We need a part that passes finger presses through the top of an outdoor control console and keeps rain out of it. It lies on a 136 x 100 mm platform with corners of 12 mm radius, under a cover that leaves a 130 x 94 mm space, 1.5 mm high, with corners of 9 mm radius. The cover's top is 4.5 mm above the platform's. From the centreline and the platform's front edge, six keys come at ±14, ±29 and ±44, 14 back, and two at ±8, 77.5 back. The cover's key openings are 9.6 x 7.6 mm, the platform's 13 x 11. The six switches lie 6.9 mm below the platform's top, the two rear ones 2.4 below, and over the rear pair a stop bar rests 6.5 above the platform's top. A 52 x 20 mm display window is centred 37 back. Cover bosses of 6.4 mm pass through at (±57, 14), (0, 14), (±34, 37), (0, 57), (±57, 77) and (±20, 90). Yearly need: 50,000.

Keys and seal can be one sheet of silicone, about 40 Shore A, pressed in a mould. It stays soft in frost and sun.

The sheet is 0.9 mm thick and flexes in the 2 mm gap between each key and the platform's opening. Keys are 9 x 7 mm, which leaves 0.3 mm a side in the cover.

Sealing is left to narrow beads round the edge, the window and each of the ten bosses. They stand 2 mm high in a 1.5 mm space, so they are squeezed by 0.5 at the screws and a little less between them. A bead that tapers to about 0.6 mm needs far less force than clamping the whole sheet would.

The six plungers underneath are 6.65 mm long and stop 0.25 mm short of their switches. The two under the stop bar are only 2.2 mm long and 6.5 mm thick, because rubber that compresses there is lost stop travel.

CAD program (FreeCAD, mm):

```python
"""Keymat. Eight keys on a sheet of 40 Shore A that flexes round them. Its beads seal the console: they are squeezed 0.5 at the ten screws, and 0.3 between them.
The platform's front edge lies at y = -64 and its top at z = 248; +Y points to the back."""

import math
import FreeCAD as App
import Part
from FreeCAD import Vector

CONSOLE_W = 68
CONSOLE_BACK = 36
PODIUM_Y, PODIUM_Z = -64, 248
PCB = 1.6
DISPLAY_AT = (0, -19, 234.5)
PANEL_Z = 252.5
PANEL_SCREWS, PANEL_MIDDLE = [(57, -50), (34, -27), (57, 13), (20, 26)], (-50, -7)
MAT_T = 0.9
BEAD_H = 2
KEY_X, KEY_Y, KEY_SIZE, WINDOW, WINDOW_Y = (14, 29, 44), -50, (9, 7), (52, 20), -27
BAR_Y = (-5, 32)
BAR_MIDDLE = sum(BAR_Y) / 2
STOP_KEY = (8, BAR_MIDDLE)
KEY_TOP = PANEL_Z + 2
STOP_SWITCH_H = 9.5
STOP_PLUNGER = 6.5
SMALL_BOSS = 6.4
SIDES = (1, -1)


def pairs(points):
    """Each point and its mirror image."""
    return [(side * x, y) for x, y in points for side in SIDES]


def outline(plan, radius, grow, z):
    """A wire: the rectangle (width, height, middle x, middle y) with round corners, grown all round."""
    w, h, x, y = plan
    r = radius + grow
    dx, dy = w / 2 + grow - r, h / 2 + grow - r
    corners = []
    for k, (sx, sy) in enumerate([(1, -1), (1, 1), (-1, 1), (-1, -1)]):
        angles = [math.radians(90 * k + a) for a in (-90, -45, 0)]
        corners.append([Vector(x + sx * dx + r * math.cos(a), y + sy * dy + r * math.sin(a), z) for a in angles])
    edges = []
    for corner, following in zip(corners, corners[1:] + corners[:1]):
        edges.append(Part.Arc(*corner).toShape())
        edges.append(Part.LineSegment(corner[-1], following[0]).toShape())
    return Part.Wire(edges)


def prism(plan, radius, z0, z1, grow=0, draft=1):
    """The outline at z0, lofted to z1 and drawn in by the draft."""
    drawn_in = (z1 - z0) * math.tan(math.radians(draft))
    return Part.makeLoft([outline(plan, radius, grow, z0), outline(plan, radius, grow - drawn_in, z1)], True, True)


def plate(plan, radius, grow, z, height):
    return Part.Face(outline(plan, radius, grow, z)).extrude(Vector(0, 0, height))


def turned(points):
    """A ring about Z, from (radius, height)."""
    corners = [Vector(r, 0, z) for r, z in points]
    face = Part.Face(Part.makePolygon(corners + corners[:1]))
    return face.revolve(Vector(0, 0, 0), Vector(0, 0, 1), 360)


def pin(d, x, y, z0, z1):
    return Part.makeCylinder(d / 2, z1 - z0, Vector(x, y, z0))


def boss(d, x, y, tip, root, draft=1):
    """An upright boss, d across at its tip."""
    height = root - tip
    return Part.makeCone(d / 2, d / 2 + height * math.tan(math.radians(draft)), height, Vector(x, y, tip))


def podium_plan():
    return (2 * CONSOLE_W, CONSOLE_BACK - PODIUM_Y, 0, (CONSOLE_BACK + PODIUM_Y) / 2)


def panel_screws():
    return pairs(PANEL_SCREWS) + [(0, y) for y in PANEL_MIDDLE]


def key_places():
    """The row of keys, then the two under the stop bar."""
    return sorted(pairs([(x, KEY_Y) for x in KEY_X])) + pairs([STOP_KEY])


window, foot, top = (*WINDOW, 0, WINDOW_Y), PODIUM_Z + MAT_T, PODIUM_Z + BEAD_H

part = plate(podium_plan(), 12, -3.3, PODIUM_Z, MAT_T)
for plan, radius, middle in ((podium_plan(), 12, -4.3), (window, 2, 2.2)):
    bead = prism(plan, radius, foot, top, middle + 0.8, 25).cut(prism(plan, radius, foot, top, middle - 0.8, -25))
    part = part.fuse(bead).removeSplitter()

ring = turned([(3.5, foot), (4.9, foot), (4.45, top), (3.95, top)])
part = part.fuse([ring.translated(Vector(x, y, 0)) for x, y in panel_screws()]).removeSplitter()

keys = [prism((*KEY_SIZE, x, y), 2.5, PODIUM_Z + 0.5, KEY_TOP, draft=3) for x, y in key_places()]
part = part.fuse(keys).removeSplitter()

plungers = [boss(5, x, y, DISPLAY_AT[2] + PCB + 5.25, PODIUM_Z, 3) for x, y in key_places()[:-2]]
plungers += [boss(STOP_PLUNGER, x, y, DISPLAY_AT[2] + PCB + STOP_SWITCH_H + 0.2, PODIUM_Z, 3) for x, y in pairs([STOP_KEY])]
part = part.fuse(plungers).removeSplitter()

part = part.cut(plate(window, 2, 1, PODIUM_Z, 2))
part = part.cut([pin(SMALL_BOSS + 0.4, x, y, PODIUM_Z, PANEL_Z) for x, y in panel_screws()])

result = part.removeSplitter()
Part.show(result)
```
